In a crash, a quadcopter's battery tends to shoot forward onto the camera. This part stops it. Measured from the frame's centre, nose towards -x, the battery's front face should rest at x = -21. It is 35 mm wide, weighs 180 g and lies flat on a 2 mm top plate; allow 20 g of shock, or about 35 N.

The part sits on the front of that plate. Two M3 screws at (-40, ±16.25) pass down through both into posts, and nothing else holds it. Their heads mustn't catch on branches. The ends of two camera-plate tabs, 5 x 2 mm at (-31.5, ±15.05), lie just below the top plate's surface and should be covered.

The camera's lens looks forward and up between the two screws, and needs the middle open ahead of x = -30. Expect rain and grass. We need 2,000 a year.

With the battery strapped down, all this needs is a step in front of it, so a flat plate does it, with no bracket or extra screws. I rout it from 2 mm 7075-T6 and anodise it. Its straight rear edge lies at x = -21, parallel to the battery's front face, and the 35 N goes into the two screws already there. The step is only 2 mm high, far below the battery's middle, so it stops a slide but not a tip: without the strap, a 20 g shock would throw the battery over it.

A sharp upper corner on the rear edge could cut into a soft lithium battery in a crash, so I round it to 0.5 mm. That leaves 1.5 mm of upright face to stop the slide. The outline has no sharp turns, so the rounding runs on round the whole upper rim. It is cut from the same side as the countersinks, before the plate is anodised.

The screws are countersunk, with 6 mm mouths in 3.4 mm holes. The sinks are 1.3 mm deep and leave a 0.7 mm land, and the heads stand just 0.2 mm proud, so little can catch.

The plate runs forward in two ears, rounded at 4.5 mm about the screws. Between them a notch goes back to x = -30 for the lens. Behind the notch it is one solid piece, and beside the notch it covers both tabs. The rear corners are rounded to 3.5 mm.

The part in build123d (millimetres):

```python
"""Nose plate. Raises the top over the camera, covers the tabs and stops the battery."""

import math
from build123d import *

PLATE_T = 2
SUNK_HEAD_D = 6
TOP_HOLE_D, COUNTERSINK_D = 3.4, SUNK_HEAD_D  # the countersink takes under two thirds of the sheet
FRONT_POST = (-40, 16.25)
EAR_R = 4.5
NOSE_NOTCH_X, NOSE_NOTCH_R, NOSE_NOTCH_ANGLE = -30, 4, 27
FLANK_ANGLE = 14  # the ears' outer edges, to the centre line
NOSE_PLATE_END_X, NOSE_PLATE_R = -21, 3.5
NOSE_PLATE_RIM_R = 0.5  # round the upper rim, whose rear edge would otherwise cut into the battery


def polar(radius, angle):
    return radius * math.cos(math.radians(angle)), radius * math.sin(math.radians(angle))


def both_sides(*points):
    return [(x, side * y) for x, y in points for side in (1, -1)]


def edge(point, heading, offset=0):
    """A straight edge that passes offset to the left of point."""
    return Vector(point) + Vector(polar(offset, heading + 90)), Vector(polar(1, heading))


def corners_of(*chain):
    """The corners (x, y, radius) of a chain: edge, radius, edge, radius, ..., edge."""
    corners = []
    for (a, way_a), radius, (b, way_b) in zip(chain[::2], chain[1::2], chain[2::2]):
        meet = a + way_a * ((b - a).cross(way_b).Z / way_a.cross(way_b).Z)
        corners.append((meet.X, meet.Y, radius))
    return corners


def mirrored(corners):
    return [(x, -y, radius) for x, y, radius in reversed(corners)]


def rounded_outline(corners):
    """A polygon through corners (x, y, radius) given clockwise, each filleted."""
    with BuildSketch() as outline:
        Polygon(*[(x, y) for x, y, _ in reversed(corners)], align=None)
        for x, y, radius in corners:
            if radius:
                fillet(outline.vertices().sort_by_distance((x, y, 0))[0], radius)
    return outline.sketch


def symmetric_outline(side):
    return rounded_outline(side + mirrored(side))


NOSE_NOTCH = (edge((NOSE_NOTCH_X, 0), 90), NOSE_NOTCH_R, edge(FRONT_POST, 180 - NOSE_NOTCH_ANGLE, EAR_R), EAR_R)
FRONT_FLANK = edge(FRONT_POST, -FLANK_ANGLE, EAR_R)

side = corners_of(*NOSE_NOTCH, FRONT_FLANK, NOSE_PLATE_R, edge((NOSE_PLATE_END_X, 0), -90))
with BuildPart() as plate:
    extrude(symmetric_outline(side), amount=PLATE_T)
    fillet(plate.edges().group_by(Axis.Z)[-1], NOSE_PLATE_RIM_R)
    with Locations(Plane.XY.offset(PLATE_T)), Locations(*both_sides(FRONT_POST)):
        CounterSinkHole(TOP_HOLE_D / 2, COUNTERSINK_D / 2, counter_sink_angle=90)

result = plate.part
```
